- Needed: a spacer between a gear motor and the wooden board that carries it, 20,000 a year.
- Datum: centre of the motor's 50 mm can, on its mounting face, with the shaft pointing at you.
- Motor: ears with 4 mm holes at ±29 on the horizontal centre line. The shaft is 15 mm above centre, in a 12 mm bush.
- A coupling turns on the shaft, with set screws reaching 7.5 mm from its axis. They are 3 mm screws, 6 mm in front of the face. A key must reach them from above with the motor mounted.
- Board: flat, 12 mm thick. A turning cap wider than the board's hole has its back 23.5 mm in front of the motor's face and must not rub.
- An M3 nut, 5.5 mm across flats, sits on the face at 27.2 right, 9.9 up. A junction box begins 37 mm to the right.
- Load: up to 100 N on the shaft, pushing the motor off the board.

Thickness comes first. The set screws reach 7.5 mm forward, and the cap allows less than 11.5 mm. At 9 mm a key gets in and the cap clears the board by 2.5 mm.

- **Material:** plywood, drilled and routed in one set-up. Its crossed plies keep the narrow arms and horns from splitting along a grain line.
- **Slot:** 19 mm wide, round about the shaft's axis and open at the top. It clears the set screws by 2 mm and lets the key in.
- **Disc:** 46 mm, against the can's lower rim. The push acts 15 mm above the ears, so the motor pivots on this rim. Each ear then takes 100 x (15 + 23)/23/2 = 83 N.
- **Arms:** 12 mm wide with 4 mm holes. They back the ears, pass below the nut and end 2 mm short of the box.
- **Corners:** 4 mm radius at the arms' roots, so a cutter of up to 8 mm can make them.

The part in OpenSCAD (millimetres):

```openscad
// Motor pad.

$fn = 96;

shaft_offset = 15;
ear_pitch = 58;
ear_hole_d = 4;
pad_t = 9;
pad_d = 46;
pad_arm_w = 12;
pad_slot_w = 19;
pad_root_r = 4;
pad_horn_r = 2;

module slot(length, width) {
    hull()
        for (side = [-1, 1])
            translate([side * (length - width) / 2, 0])
                circle(d = width);
}

module arms() {
    slot(ear_pitch + pad_arm_w, pad_arm_w);
}

module shaft_slot() {
    translate([0, shaft_offset + pad_d / 2])
        rotate(90)
            slot(pad_d + pad_slot_w, pad_slot_w);
}

module blank() {
    offset(r = -pad_root_r)
        offset(delta = pad_root_r)
            union() {
                circle(d = pad_d);
                arms();
            }
}

module pad() {
    linear_extrude(height = pad_t)
        difference() {
            offset(r = pad_horn_r)
                offset(delta = -pad_horn_r)
                    difference() {
                        blank();
                        shaft_slot();
                    }
            for (side = [-1, 1])
                translate([side * ear_pitch / 2, 0])
                    circle(d = ear_hole_d);
        }
}

pad();
```
